Between the steering rack and each front wheel of a delivery vehicle runs a short link whose length sets the wheel's toe. Its two ball joints are 196 mm apart, centre to centre. Both have right-hand M10 stems that end 57 mm from the ball, and a 5 mm locknut that starts 34 mm from it. The inner joint can spin freely about the link's axis. Its stem is threaded from 31 mm from the ball to its end, and the steering rack's rubber bellows is tied round it just short of the thread. The link pushes and pulls with up to 1.8 kN, under the vehicle, in spray and salt. The workshop must be able to adjust it with ordinary spanners. Two per vehicle make 400 a year.

The locknuts leave 196 - 2 x 39 = 118 mm for the rod. I saw it from 14 mm hexagon bar, so a spanner grips it anywhere and no flats need milling. Free-cutting steel taps cleanly and is strong enough: the section round the thread is about 90 mm², which 1.8 kN loads with 20 MPa.

Buckling doesn't decide either. Even if the whole 196 mm were only as thick as the stems' thread core, it would carry nearly 12 kN.

Each end is tapped M10, 24 mm deep. The stems reach 18 mm in, so the outer one can go 6 mm deeper. The inner one can go only 3 mm deeper, because its locknut then stands at the end of its thread. Both threads are right-hand. With the inner locknut tight, rod and inner stem turn together in their ball and screw along the outer stem, which changes the length. The bellows' tie on the inner stem is cut first and replaced afterwards, or the turning stem would twist the bellows. Left-hand taps and joints aren't needed. The rod is powder coated, with both threads and both end faces masked: powder would clog the threads, and a locknut works loose on it. Grease keeps the salt off these bare places.

The model, in build123d:

```python
"""Tie rod."""

import math
from build123d import *

UPPER_PIVOT = (105, 322)
CASTER_Y = 32  # the wheel suspension's upper ball joint, not one of this link's, lies so far behind the axle: 9 degrees of caster and 20 of trail
TIE_END = (330, CASTER_Y + 90)  # x, y: gives 33 degrees on the inner wheel and 26 on the outer
RACK_Y = TIE_END[1]
RACK_HALF = 122
RACK_Z = UPPER_PIVOT[1]
RACK_BALL_X = RACK_HALF + 12
TIE_FLATS = 14
TIE_THREAD = 24
JOINT_REACH = 34  # from a ball to the tie rod's locknut
CUT = Mode.SUBTRACT
SIDES = (1, -1)


def polar(radius, degrees, centre=(0, 0)):
    return centre[0] + radius * math.cos(math.radians(degrees)), centre[1] + radius * math.sin(math.radians(degrees))


def ring_of(count, diameter, first=0):
    return [polar(diameter / 2, first + 360 * i / count) for i in range(count)]


def level(z):
    return Plane.XY.offset(z)


def outline(plane, corners):
    """A sketch through corners (u, v) or (u, v, radius)."""
    ends = []
    for before, corner, after in zip(corners[-1:] + corners[:-1], corners, corners[1:] + corners[:1]):
        p, radius = Vector(*corner[:2]), corner[2] if len(corner) > 2 else 0
        a, b = (Vector(*before[:2]) - p).normalized(), (Vector(*after[:2]) - p).normalized()
        half = math.radians(a.get_angle(b)) / 2
        run = radius / math.tan(half)
        ends.append((p + a * run, p + (a + b).normalized() * (radius / math.sin(half) - radius) if radius else None, p + b * run))
    with BuildSketch(plane) as sketch:
        with BuildLine():
            for (start, middle, end), following in zip(ends, ends[1:] + ends[:1]):
                if middle is not None:
                    ThreePointArc(start, middle, end)
                if (following[0] - end).length > 1e-6:
                    Line(end, following[0])
        make_face()
    return sketch.sketch


def pad(plane, corners, depth, mode=Mode.ADD):
    extrude(outline(plane, corners), amount=depth, dir=plane.z_dir, mode=mode)


def rounds(plane, centres, diameter, depth, mode=Mode.ADD):
    with BuildSketch(plane) as sketch:
        with Locations(*centres):
            Circle(diameter / 2)
    extrude(sketch.sketch, amount=depth, dir=plane.z_dir, mode=mode)


def holes(plane, centres, diameter, depth):
    rounds(plane, centres, diameter, depth, CUT)


RACK_BALL, TIE_BALL = Vector(RACK_BALL_X, RACK_Y, RACK_Z), Vector(*TIE_END, RACK_Z)
TIE_L = (TIE_BALL - RACK_BALL).length
TIE_ROD = (JOINT_REACH + 5, TIE_L - JOINT_REACH - 5)

with BuildPart() as rod:
    pad(level(TIE_ROD[0]), ring_of(6, TIE_FLATS / math.cos(math.pi / 6)), TIE_ROD[1] - TIE_ROD[0])
    for end, s in zip(TIE_ROD, SIDES):
        holes(level(end), [(0, 0)], 10, s * TIE_THREAD)

result = rod.part
```
